Between two neighbouring panels of a cabinet wall stands an upright that both of them close against.
- Runs between a base rail (0 to 76.2 mm above the floor) and a top rail (1,923.8 to 2,000 mm), and is fixed to their outer faces. These may be set back to suit it.
- Datum: its own vertical centre line. Panel openings start 30 mm to each side.
- A stop is needed 26 mm behind the outer face on both sides, for 19 mm foam tape that presses with about 130 N a side. Latch cams at heights 250, 1,000 and 1,750 mm reach behind it to 6 mm from the opening's edge.
- Some panels are screwed to the stop instead, 46 mm from the centre line at heights 400, 1,000 and 1,600 mm.
- Lift-off panels hook over the stop's upper end, 30 mm below the top rail.
- The cabinet holds 400 V equipment, and its metal parts are earthed through their screws to the frame.
- 800 a year; indoor air.

A top hat gives two stops and a closed-looking front from one strip. I fold it from 3.04 mm DC01 steel: a 60 mm face, two sides going back, and a 25 mm lip to each side with its front 26 mm behind the face. The depth also makes it stiff against the latches' pull, which a flat bar would not be.

The lips carry the foam and give the cams 19 mm of hold. They stop 30 mm short of the rails, so that a panel can hook over them. At both ends only the flat face runs on, as a tongue over the rail, held by two M6 screws in 7 mm holes on the centre line.

Six 8.7 mm holes in the lips take M6 clinch nuts where a screwed panel is fitted, and stay empty elsewhere. That way one laser program serves several positions. An empty hole then lies under the middle cam, which bears on the 4.65 mm of lip outside it; that is ample for its third of the 130 N. Powder coating finishes it, masked under the heads of the rail screws, so that the upright is earthed through them.

CAD program (FreeCAD, mm):

```python
"""Mullion. The origin is on the outer face at mid-height, 1,000 mm above the floor; y runs inward."""

import FreeCAD as App
import Part
from FreeCAD import Vector

HEIGHT = 2000
PLATE = 3.04
RELIEF = 2.5  # a flange ends so many thicknesses short of a corner
RAIL = 76.2
MULLION = 60
SEAT = 26
LIP = 25
REAR_HOLE = 16
OPENING = HEIGHT - 2 * RAIL
LIP_SHORT = 30
MULLION_SCREWS = (29, 54)
LEVER_Z = [HEIGHT / 2 + i * 600 for i in (-1, 1)]
LIP_Z = (LEVER_Z[0], HEIGHT / 2, LEVER_Z[1])  # heights of the clinch nut holes in the lips
CLINCH = {5: (6.4, 8.7, 2), 6: (8.7, 11, 4)}  # thread: hole, body, height of a clinch nut


def from_ends(z):
    return z - HEIGHT / 2, HEIGHT / 2 - z


x = MULLION / 2
Y = Vector(0, 1, 0)
Z = Vector(0, 0, 1)

# hat section, bent at an inside radius of one thickness
bottom = -OPENING / 2
front_bend = Vector(x - 2 * PLATE, 2 * PLATE, bottom)
lip_bend = Vector(x + PLATE, SEAT - PLATE, bottom)


def line(*points):
    return Part.makePolygon([Vector(px, py, bottom) for px, py in points]).Edges


edges = (
    line((0, 0), (x - 2 * PLATE, 0))
    + [Part.makeCircle(2 * PLATE, front_bend, Z, 270, 360)]
    + line((x, 2 * PLATE), (x, SEAT - PLATE))
    + [Part.makeCircle(PLATE, lip_bend, Z, 90, 180)]
    + line(
        (x + PLATE, SEAT),
        (x + LIP, SEAT),
        (x + LIP, SEAT + PLATE),
        (x + PLATE, SEAT + PLATE),
    )
    + [Part.makeCircle(2 * PLATE, lip_bend, Z, 90, 180)]
    + line((x - PLATE, SEAT - PLATE), (x - PLATE, 2 * PLATE))
    + [Part.makeCircle(PLATE, front_bend, Z, 270, 360)]
    + line((x - 2 * PLATE, PLATE), (0, PLATE), (0, 0))
)
half = Part.Face(Part.Wire(edges)).extrude(Vector(0, 0, OPENING))
body = half.fuse(half.mirror(Vector(0, 0, 0), Vector(1, 0, 0)))

# the lips end short
for z in from_ends(RAIL):
    corner = Vector(-MULLION, SEAT + PLATE - RELIEF * PLATE, z - LIP_SHORT)
    body = body.cut(Part.makeBox(2 * MULLION, 2 * RELIEF * PLATE, 2 * LIP_SHORT, corner))

# bend reliefs
neck = Part.makeBox(
    MULLION - 2 * RELIEF * PLATE, PLATE, HEIGHT, Vector(RELIEF * PLATE - x, 0, -HEIGHT / 2)
)

# tongues
tongue = RAIL - PLATE
tongues = [
    Part.makeBox(MULLION, PLATE, tongue, Vector(-x, 0, z - tongue / 2))
    for z in from_ends(tongue / 2)
]
body = body.multiFuse([neck] + tongues).removeSplitter()

# holes
screws = [
    Part.makeCylinder(7 / 2, 2 * SEAT, Vector(0, 0, z), Y)
    for a in MULLION_SCREWS
    for z in from_ends(a)
]
lip_holes = [
    Part.makeCylinder(
        CLINCH[6][0] / 2, 2 * SEAT, Vector(s * (x + REAR_HOLE), 0, z - HEIGHT / 2), Y
    )
    for s in (-1, 1)
    for z in LIP_Z
]

result = body.cut(screws + lip_holes)
Part.show(result)
```
